Three shafts in a robot each carry a keyed gear or pulley, which has to be clamped endwise against a shoulder. One washer should serve all three.
- Shaft diameters 19, 20 and 22 mm.
- The hub stands 1 to 6 mm proud of the shaft's end, so the washer bridges the bore and touches the hub only.
- The smallest hub has an end face 28 mm across.
- An M6 socket-head screw, head Ø10 and 6 high, goes into the shaft's middle and is tightened to about 10 kN.
- At two of the places a cover lies 12 mm beyond the hub's end.
- The drives reverse all day, and the clamp must not settle.

Number needed: 600 a year.

The washer is a small bridge: pushed in the middle by the screw's head and held up at its rim. Ø28 uses the whole face of the smallest hub and leaves a ring 3 mm wide on the largest shaft.

Bending decides the rest. Between the head's mean radius of 4.15 and the rim's 12.5, 10 kN gives 10,000 / π × 8.35 = 26,600 N mm across the middle. The section there is 21.4 wide and 4 thick, so the stress is about 470 MPa. A mild steel washer would dish and let the clamp go slack. Heat-treated 42CrMo4 carries it.

Four millimetres and the 6 mm head leave 2 to the cover, so it can't grow much thicker. The hole is 6.6. I turn it from bar that is already heat-treated, break the outer edge by 0.5 and blacken it.

The model, in CadQuery:

```python
"""Small end washer."""

import cadquery as cq

CLEARANCE = {3: 3.4, 4: 4.5, 5: 5.5, 6: 6.6, 8: 9, 10: 11, 12: 13.5, 16: 17.5, 20: 22}
SMALL_WASHER = (28, 4, 6)

d, thick, thread = SMALL_WASHER

result = (
    cq.Workplane("XY")
    .circle(d / 2)
    .circle(CLEARANCE[thread] / 2)
    .extrude(thick)
    .faces(">Z")
    .edges(cq.selectors.RadiusNthSelector(-1))
    .chamfer(0.5)
)
```
